Background: in a vacuum gripper, a thin film with 0.85 mm holes limits the leak of each suction cell. It needs a layer that bonds it to the metal plate behind and leaves its holes free. That layer is the part wanted here, 200 a year.
- Plate side: 7 mm ports. Film side: 0.85 mm holes. Both lie at the same 85 places.
- The places belong to a grid centred on the plate: seven rows 17 mm apart, alternately 14 and 13 at 20 mm pitch.
- The ten grid places left over hold screw heads up to 9.5 mm across: (-120/40/120, ±34) and (-70/-30, ±17). The heads must bear on the plate.
- Two dowels stand out of the plate, 3 mm at x = -130 and 4 mm at x = 130, both at y = 0.
- The foam that follows covers 300 x 130 mm with 10 mm corners.
- Laid by hand.

PET sheet, 0.25 mm thick and adhesive on both faces, lies flat and is cut by laser in one pass, so the many holes cost little.

The holes over the cells are 4 mm. That is 22 times the area of the 0.85 mm hole, so this layer does not throttle. It leaves (4 - 0.85) / 2 = 1.6 mm for misplacing the other film before a hole is covered. Being smaller than the 7 mm ports, it also supports the thin film round each hole.

The ten screw places are opened to 12 mm, so a 9.5 mm head seats on metal with room round it.

The dowel holes are 3.3 and 4.3 mm. They place the film by hand, and since the 4 mm dowel will not enter the smaller hole, it cannot go on end for end. The outline follows the foam.

The model, in FreeCAD:

```python
"""Attachment film."""

import FreeCAD as App
import Part
from FreeCAD import Vector

FOAM_L = 300
FOAM_W = 130
FOAM_R = 10
CELL_PITCH, ROW_PITCH, ROW_LENGTHS = 20, 17, (14, 13, 14, 13, 14, 13, 14)  # staggered rows, alike from either face
ROWS = [(k - (len(ROW_LENGTHS) - 1) / 2) * ROW_PITCH for k in range(len(ROW_LENGTHS))]
GRID = [((i - (count - 1) / 2) * CELL_PITCH, y) for count, y in zip(ROW_LENGTHS, ROWS) for i in range(count)]
PLATE_SCREWS = [(k * CELL_PITCH, way * 2 * ROW_PITCH) for way in (-1, 1) for k in (-6, 2, 6)]
SLEEVES = [(k * CELL_PITCH, way * ROW_PITCH) for way in (-1, 1) for k in (-3.5, -1.5)]
CELLS = [at for at in GRID if at not in PLATE_SCREWS + SLEEVES]
FILM_T = 0.25
FILM_HOLE_D = 4
WELL_D = 12
REGISTERS = [(-130, 3), (130, 4)]
hole_d = FILM_HOLE_D

layer = Part.makeBox(FOAM_L, FOAM_W, FILM_T, Vector(-FOAM_L / 2, -FOAM_W / 2, 0))
corners = [e for e in layer.Edges if abs(e.Vertexes[0].Z - e.Vertexes[-1].Z) > FILM_T / 2]
layer = layer.makeFillet(FOAM_R, corners)

holes = [Part.makeCylinder(hole_d / 2, FILM_T + 2, Vector(x, y, -1)) for x, y in CELLS]
holes += [Part.makeCylinder(WELL_D / 2, FILM_T + 2, Vector(x, y, -1)) for x, y in PLATE_SCREWS + SLEEVES]
holes += [Part.makeCylinder(d / 2 + 0.15, FILM_T + 2, Vector(x, 0, -1)) for x, d in REGISTERS]

result = layer.cut(holes)
Part.show(result)
```
